A row of moulded terminal poles ends with one pole whose side is open, showing live metal at up to 415 V and a loose clamp. Close that side for good. There are two rows in each transformer, so 40,000 a year.

The pole is PA6 V0. Seen from the side, with y from the axis of its upright screw and z from the underside of the current bar below that screw, it spans y -7.3 to 12.7 and z -17.9 to 14. Below z = -2 nothing may pass y = 8.5, where the supporting ledge begins. Its open face carries:
- a peg 1.5 mm across at (-5.6, 11.3) and one 2.1 mm across at (6.4, -12.1), both standing out 1.2 mm;
- a key 0.7 x 3.3 mm at (3.1, 5.5), long side upright, standing out 0.35 mm.

There is free air beyond, and the plate takes only handling loads. It must not come off without tools.

A flat plate with the pole's own outline covers every pocket and stays clear of the ledge. It is moulded in PA6 V0, the pole's material, because the joint is an ultrasonic weld and like plastics fuse best.

The plate is 1.2 mm thick, so the pegs end flush with its outer face. Its two through holes are 1.4 and 2.0 mm, each 0.1 mm smaller than its peg. That interference is what melts and makes the weld, so no screw or clip is needed. The pegs sit near opposite corners, which holds the long plate down at both ends.

A pocket of 1 x 3.6 mm, 0.5 mm deep, takes the key with 0.15 mm of play all round, so the key neither fights the two tight pegs, which locate the plate, nor holds it off the face. The outer face has a shallow upright groove, 0.2 mm deep.

With every feature along the pull, a plain two-plate mould is enough.

The model, in build123d:

```python
"""End plate."""

from build123d import *

WALL = 1
END_T = 1.2
FACE_Y = -6.3
BACK_Y = 8.5
HEEL_Y = 12.7
TOP_Z = 14
SEAT_Z = -2
BASE_Z = -15.2
SKIRT_Z = -17.9
SKIRT_Y = -2.8
BASE_Y = 1.6
FIN = [(HEEL_Y, 0.3), (6, 8.1), (4, 9.2), (4, TOP_Z)]
BEAD_AT, BEAD_R = (-5.8, 11.3), 1.5
PEGS = [((-5.6, 11.3), 1.4), ((6.4, -12.1), 2)]
KEY_AT, KEY, KEY_DEPTH = (3.1, 5.5), (1, 3.6), 0.5
GROOVE_AT, GROOVE, GROOVE_DEPTH = (-2.3, 6.1), (1, 12.4), 0.2


def pole_outline():
    with BuildSketch() as outline:
        Polygon((FACE_Y, TOP_Z), (FACE_Y, SKIRT_Z), (SKIRT_Y, SKIRT_Z), (BASE_Y, BASE_Z), (BACK_Y, BASE_Z),
                (BACK_Y, SEAT_Z), (HEEL_Y, SEAT_Z), *FIN, align=None)
        fillet(outline.vertices().group_by(Axis.X)[0], WALL / 2)
        with Locations(BEAD_AT):
            Circle(BEAD_R)
    return outline.sketch


with BuildPart() as part:
    with BuildSketch(Plane.YZ):
        add(pole_outline())
        for at, d in PEGS:
            with Locations(at):
                Circle(d / 2, mode=Mode.SUBTRACT)
    extrude(amount=-END_T)
    with Locations(Plane.YZ * Pos(KEY_AT)):
        Box(*KEY, 2 * KEY_DEPTH, mode=Mode.SUBTRACT)
    with Locations(Plane.YZ.offset(-END_T) * Pos(GROOVE_AT)):
        Box(*GROOVE, 2 * GROOVE_DEPTH, mode=Mode.SUBTRACT)

result = part.part
```
